In the nose of a camera aircraft, the camera's gimbal hangs on four soft dampers. I need the fixed plate that they hang from.

Take x from the aircraft's centreline, y rearward (the nose is negative) and z from the ground. The plate lies on four bosses of the lower shell at x ±18, y -80.5 and -71.5, tops at z 50.2, for 1.7 mm screws. The dampers are at x ±16.5, y -89 and x ±10, y -74. Their necks are 3.4 mm across and grip a thickness of 1.2 mm.

A laser sensor stands just above: its body spans x ±12, from the nose back to y -87.5, and starts at z 50.2. Its mounting ears reach back to y -93.4.

The gimbal weighs about 45 g, and a full climb pulls with 3 times that. 60,000 a year, please.

The pull is only 0.045 × 9.81 × 3 = 1.3 N, so a flat plate is enough. The dampers' necks set its thickness at 1.2 mm. I choose PC-ABS, injection moulded in a plain two-plate mould.

The plate is 40.6 mm wide and runs from y -92.8 to -69.1. It would run into the laser's body, which starts level with its underside. The front edge is therefore notched back to y -86.3 between x ±12.7, which leaves 0.7 mm beside the laser and 1.2 mm behind it. Two ears remain, one on each side, and carry the front dampers.

The damper holes are 3.4 mm, the same as the necks, so that nothing rattles. The screw holes are 1.9 mm. There is also an 11 x 9 mm opening in the middle.

The model, in OpenSCAD:

```openscad
// Gimbal plate. x and y are the aircraft's; z is from the plate's underside, which lies 50.2 above the ground.

$fn = 96;

WALL = 1.2;
SCREW_HOLE = 1.9;
DAMPERS = [for (p = [[16.5, -89], [10, -74]], s = [1, -1]) [s * p.x, p.y]];  // round the gimbal's centre of mass
DAMPER_NECK = 3.4;
PLATE_SCREWS = [for (y = [-80.5, -71.5], s = [1, -1]) [s * 18, y]];

function unit(v) = v / norm(v);

// The points of the bend at corner b (x, y, radius), on the way from a to c.
function bend(a, b, c) =
    let (
        come = unit([b.x - a.x, b.y - a.y]),
        go = unit([c.x - b.x, c.y - b.y]),
        n0 = [-come.y, come.x],
        n1 = [-go.y, go.x],
        sweep = atan2(come.x * go.y - come.y * go.x, come * go),
        radius = sign(sweep) * b[2],
        centre = [b.x, b.y] + (n0 + n1) * radius / (1 + n0 * n1),
        start = atan2(n0.y, n0.x),
        steps = ceil($fn * abs(sweep) / 360)
    )
    [for (i = [0:steps])
        let (angle = start + sweep * i / steps)
        centre - radius * [cos(angle), sin(angle)]];

// A closed outline through corners (x, y, radius), counterclockwise.
module outline(corners) {
    count = len(corners);
    polygon([for (i = [0:count - 1])
        each bend(corners[(i + count - 1) % count], corners[i], corners[(i + 1) % count])]);
}

module prism(corners, z0, z1) {
    translate([0, 0, z0])
        linear_extrude(z1 - z0)
            outline(corners);
}

module holes(spots, diameter) {
    for (p = spots)
        translate([p.x, p.y, -1])
            cylinder(d = diameter, h = WALL + 2);
}

function rect(x0, x1, y0, y1, r) = [[x0, y0, r], [x1, y0, r], [x1, y1, r], [x0, y1, r]];

function flipped(corners) =
    [for (i = [len(corners) - 1:-1:0]) [-corners[i].x, corners[i].y, corners[i][2]]];

function both(half) = concat(half, flipped(half));

// The plate's front corners on the +x side of the laser; notch is the y of the edge behind the laser.
function damper_ears(notch) =
    let (x = DAMPERS[0].x, y = DAMPERS[0].y, r = 3.8)
    [[x - r, notch, 1], [x - r, y - r, r - 0.3], [x + r, y - r, r - 0.3]];

ears = damper_ears(-86.3);

difference() {
    prism(both(concat(ears, [[ears[2].x, PLATE_SCREWS[2].y + 2.4, 2]])), 0, WALL);
    prism(rect(-5.5, 5.5, -82, -73, 2), -1, 2.2);
    holes(DAMPERS, DAMPER_NECK);
    holes(PLATE_SCREWS, SCREW_HOLE);
}
```
